Two curved landing legs of a drone meet in one cross-piece under the belly, and that is the part wanted here. The legs come out for transport or repair.

Take its middle as x = 0.
- Two rails, each 8 mm thick, stand at x = ±95. The piece is bonded through their 24.3 mm eyes.
- Each leg has a turned root, 21.92 across and 60 long, whose flange stops at x = ±101.
- A 5 mm shoulder screw crosses each joint at x = ±95, horizontal and square to the axis.

In a hard landing each foot pushes up with 577 N, 272 mm outboard of its rail. It lives outdoors, in wet grass and dust. 160 a year.

Between the rails the two legs bend this piece with 577 × 0.272 = 157 N m, constant along its length. A tube suits that best. I saw it from 24 × 1.2 mm 7075-T6, 202 long, which leaves 0.15 of glue in the eyes.

The drawn bore of 21.6 is neither large nor true enough for the legs, so each end is reamed to 22 for 62 mm. That is 2 mm deeper than the leg's root, which therefore stops on its flange and not on the bottom. A small countersink leads it in.

The reamed wall is 1.0 mm, and just past the leg's end it carries the moment alone: 157 N m on 399 mm³ is 393 MPa, against about 500 for the alloy. The plain middle sees 336 MPa.

The 5 mm cross holes are reamed through both walls on the neutral axis of that bending. Pins through them also hold the sleeve in its rails while the glue sets.

The part in build123d (millimetres):

```python
"""Leg sleeve."""

from build123d import *

SLEEVE_L, SLEEVE_D, SLEEVE_WALL, SLEEVE_BORE, LEG_GRIP = 202, 24, 1.2, 22, 60
RAIL_X = 95
LOCK_D = 5
DOWN = (Align.CENTER, Align.CENTER, Align.MAX)
CUT = Mode.SUBTRACT
SLEEVE_MOUTHS = [Pos(s * SLEEVE_L / 2, 0) * Rot(0, 90 * s, 0) for s in (1, -1)]
SLEEVE_LOCKS = [Pos(s * RAIL_X, SLEEVE_D / 2) * Rot(-90, 0, 0) for s in (1, -1)]

with BuildPart() as sleeve:
    with BuildSketch(Plane.YZ):
        Circle(SLEEVE_D / 2)
        Circle(SLEEVE_D / 2 - SLEEVE_WALL, mode=CUT)
    extrude(amount=SLEEVE_L / 2, both=True)
    with Locations(*SLEEVE_MOUTHS):
        CounterSinkHole(SLEEVE_BORE / 2, SLEEVE_BORE / 2 + 0.5, LEG_GRIP + 2, 90)
    with Locations(*SLEEVE_LOCKS):
        Cylinder(LOCK_D / 2, SLEEVE_D, align=DOWN, mode=CUT)

result = sleeve.part
```
